Neighbouring sections of a hand-held wire brush drum must be kept 3.4 mm apart, face to face, so that their wires have room to fan out. The part that does this surrounds a tube with four splines, 54.2 mm across their crests, and may centre on them. Each section touches it only on a narrow raised ring, from radius 35.8 to 36.7 mm about the tube's axis, and the wires begin to spread at radius 41 mm. It carries no torque, only the squeeze of the closed stack, and it spins at 3,000 rpm, so it must sit nearly central. The nine in a drum should together weigh under 100 g. With 50,000 drums a year, 450,000 are needed.

Nine steel rings of this size would weigh over 500 g, so the part is moulded in 30% glass-filled polypropylene, at about 8.5 g each. The glass limits creep under the squeeze.

It is a plain flat ring, 3.4 mm thick, which gives one even wall and a simple mould. The outside diameter is 76 mm: the ring reaches 1.3 mm beyond the raised contact and stays 3 mm short of the spreading wires.

The bore is 54.5 mm and rides on the spline crests with 0.3 mm of play. It needs no notches, since it carries no torque and can go on at any angle. If all nine sat to one side by 0.15 mm, they would add about 1 N of out-of-balance force at 3,000 rpm. Bore and rim have 0.6° of draft, which changes each radius by less than 0.04 mm.

CAD program (OpenSCAD, mm):

```openscad
// Spacer.

$fn = 180;

HOLE_D = 51.2;  // outside diameter of the tube between its splines
BEAD_H = 1.5;
DRAFT = 0.6;
SPACER_D = 76;
SPACER_BORE = HOLE_D + 2 * BEAD_H + 0.3;  // rides on the splines
SPACER_T = 3.4;

module spacer() {
    inset = SPACER_T * tan(DRAFT);  // both walls thin the ring towards the top

    rotate_extrude()
        polygon([
            [SPACER_BORE / 2, 0],
            [SPACER_D / 2, 0],
            [SPACER_D / 2 - inset, SPACER_T],
            [SPACER_BORE / 2 + inset, SPACER_T]
        ]);
}

spacer();
```
